- Job: close the driven end of a long belt module and carry two independent belt pulleys on one axis line.
- Datum: the profile's end face (x = 0), its base (z = 0) and its middle (y = 0). The profile is 200 wide and 135 high, with M6 threads at y ±75, z 10 and 125.
- Belts: 25 wide, at y ±35. Round the pulleys they measure 94.5 over their backs. Pulley axis: x 90, z 67.5.
- Each shaft's inner bearing is 35 x 62 x 14 and starts 3 from the middle. The outer one sits in a flange with a spigot of 100 diameter, 6 long, and four M6 screws on an 81.3 square.
- A cover strip's clamp needs M4 threads on top at x 14, y ±57.
- Pull on each shaft: about 3 kN from belt tension.
- Dusty warehouse; 80 a year. All sizes in mm.

Two pulleys must turn separately on one line, so the block needs a wall in its middle with a bearing seat on each side. I mill it from 6061-T6, 150 long with the profile's outline, and anodise it black. At 80 a year a casting pattern isn't worth its cost, as the seats would need boring anyway.

From each side a chamber of 100 is bored, then the 62 seat and a 52 hole through the 6 mm shoulder. Cutting chamber and seat together keeps the flange's spigot in line with the inner bearing. The belt clears the chamber by 2.75 all round.

Two slots, 34 wide and 120 high, let the belts in from the profile, with 4.5 on each side. The four M6 screws sit in deep counterbores and grip 40. Beside the chamber these leave only 2 of metal, so the chamber can't grow much.

The model, in FreeCAD:

```python
"""X drive block."""

import FreeCAD as App
import Part
from FreeCAD import Vector
import math

MODULE_H, X_W, EDGE = 135, 200, 3
X_BLOCK_L = 150
PORT_Z = (10, 125)
PORTS = [(y, z) for y in (-75, 75) for z in PORT_Z]  # screw ports, tapped M6
STRIP_LAP = 28
STRIP_SCREW_Y = 57
BELT_Y = 35
AXIS_Z = MODULE_H / 2
PULLEY_X = 90
B6007 = (35, 44, 62, 14, 8, 14)
SEAT_6007 = B6007[2]
SEAT_Y = 3
SHOULDER_D = 52
CHAMBER_D = 100
WINDOW_W, WINDOW_H = 34, 120
BLOCK_GRIP = 40
MOTOR_HOLES = 115 * math.cos(math.radians(45))
PITCH = {3: 0.5, 4: 0.7, 5: 0.8, 6: 1, 8: 1.25, 10: 1.5}
TAP_DRILL = {3: 2.5, 4: 3.3, 5: 4.2, 6: 5, 8: 6.8, 10: 8.5}
CLEAR = {3: 3.4, 4: 4.5, 5: 5.5, 6: 6.6, 8: 9}
SINK = {4: 8, 5: 10, 6: 11, 8: 15}
LEAD_IN = 0.5
PX = Vector(1, 0, 0)
PY = Vector(0, 1, 0)
PZ = Vector(0, 0, 1)


def facing(way, points):
    """Places whose z points that way."""
    return [App.Placement(Vector(*point), App.Rotation(PZ, way)) for point in points]


def drill(block, hole, way, *points):
    """The block with the hole cut at each point, in from the face that looks that way."""
    return block.cut([hole.transformed(place.toMatrix()) for place in facing(way, points)])


def bevelled(width, height, edge):
    """A module's outline, on the plane x = 0."""
    half = [(width / 2 - edge, 0), (width / 2, edge), (width / 2, height - edge), (width / 2 - edge, height)]
    points = [Vector(0, u, v) for u, v in half + [(-u, v) for u, v in half[::-1]]]
    return Part.Face(Part.makePolygon(points + points[:1]))


def window(y):
    """An upright slot about the belt at y, on the plane x = 0."""
    r = WINDOW_W / 2
    low, high = AXIS_Z - WINDOW_H / 2 + r, AXIS_Z + WINDOW_H / 2 - r
    edges = [
        Part.LineSegment(Vector(0, y + r, low), Vector(0, y + r, high)),
        Part.Arc(Vector(0, y + r, high), Vector(0, y, high + r), Vector(0, y - r, high)),
        Part.LineSegment(Vector(0, y - r, high), Vector(0, y - r, low)),
        Part.Arc(Vector(0, y - r, low), Vector(0, y, low - r), Vector(0, y + r, low)),
    ]
    return Part.Face(Part.Wire([edge.toShape() for edge in edges]))


def bore(*steps, lead=0, point=False):
    """A hole along -z in steps of (diameter, depth), with a lead-in chamfer and a drill's point if wanted."""
    pieces, top = [], lead
    if lead:
        d = steps[0][0]
        pieces.append(Part.makeCone(d / 2, d / 2 + lead, lead, Vector(0, 0, -lead)))
    for d, depth in steps:
        pieces.append(Part.makeCylinder(d / 2, depth - top, Vector(0, 0, -depth)))
        top = depth
    if point:
        tip = d / 2 * math.tan(math.radians(20))
        pieces.append(Part.makeCone(0, d / 2, tip, Vector(0, 0, -top - tip)))
    hole = pieces[0]
    for piece in pieces[1:]:
        hole = hole.fuse(piece)
    return hole


def tapped(size, depth):
    return bore((size, depth), (TAP_DRILL[size], depth + math.ceil(3 * PITCH[size])), point=True)


def sunk(size, thickness, grip):
    """A counterbored hole that leaves the grip under the screw's head."""
    return bore((SINK[size], thickness - grip), (CLEAR[size], thickness))


def end_block(length, width, belts, depth):
    """What all four end blocks share. The face on the profile is x = 0."""
    block = bevelled(width, MODULE_H, EDGE).extrude(PX * length)
    for y in belts:
        block = block.cut(window(y).extrude(PX * depth))
    block = drill(block, sunk(6, length, BLOCK_GRIP), PX, *[(length, y, z) for y, z in PORTS])
    return drill(block, tapped(4, 8), PZ, *[(STRIP_LAP / 2, s * STRIP_SCREW_Y, MODULE_H) for s in (-1, 1)])


width = X_W
sides = (-1, 1)

pulley = PULLEY_X
block = end_block(X_BLOCK_L, width, [s * BELT_Y for s in sides], pulley)
seat = width / 2 - SEAT_Y
chamber = seat - B6007[3]
for s in sides:
    way = PY * s
    block = drill(block, bore((CHAMBER_D, chamber), lead=LEAD_IN), way, (pulley, s * width / 2, AXIS_Z))
    block = drill(block, bore((SEAT_6007, B6007[3]), lead=LEAD_IN), way, (pulley, s * (width / 2 - chamber), AXIS_Z))
    motor_holes = [
        (pulley + i * MOTOR_HOLES / 2, s * width / 2, AXIS_Z + j * MOTOR_HOLES / 2) for i in (-1, 1) for j in (-1, 1)
    ]
    block = drill(block, tapped(6, 14), way, *motor_holes)
# the shoulder between the two bearings
block = drill(block, bore((SHOULDER_D, width)), PY, (pulley, width / 2, AXIS_Z))

result = block
Part.show(result)
```
